On a plain stepper motor shaft without shoulders, something has to set the distance from the rotor's iron to the front bearing. That is this part; we use 100,000 a year.

Take the rotor's front face as zero. The bearing's inner ring starts at 3 mm and is 8.5 mm in outside diameter; the still parts of the bearing begin at 9 mm and must not be touched. The shaft tapers from 5.06 mm at zero to 5.003 mm at 0.5 mm. The part goes on by hand, then the bearing is pressed up until it stops against it.

In service it carries up to 35 N along the shaft, turning at up to 600 rpm and about 95 °C. It should not lead the rotor's magnetism into the bearing.

A steel sleeve would do the spacing but would also carry flux into the bearing. A moulded ring in PA6-GF30 does not, and the glass fibre stiffens it against the press and the heat.

It is 3 mm long. The outside is 8 mm at the rotor and 7.9 mm at the bearing, from 1 degree of draft, so it bears only on the 8.5 mm inner ring. The 5.25 mm bore slips over the 5.06 mm seat with about 0.1 mm all round. A 0.3 mm chamfer at the rotor end helps it onto the shaft.

The chamfer leaves about 23 mm² of end face at the rotor. Under 35 N that is 1.5 MPa, so creep should be small.

The model, in build123d:

```python
"""Front spacer."""

from math import radians, tan
from build123d import *

OUTER_DRAFT = 1
LEAD_IN = 0.3
SPACER_D, SPACER_BORE = 8, 5.25
FRONT_SPACER_H = 3
LOW = (Align.CENTER, Align.CENTER, Align.MIN)
height = FRONT_SPACER_H

with BuildPart() as part:
    Cone(SPACER_D / 2, SPACER_D / 2 - height * tan(radians(OUTER_DRAFT)), height, align=LOW)
    Hole(SPACER_BORE / 2)
    chamfer(part.faces().sort_by(Axis.Z)[0].inner_wires().edges(), LEAD_IN)

result = part.part
```
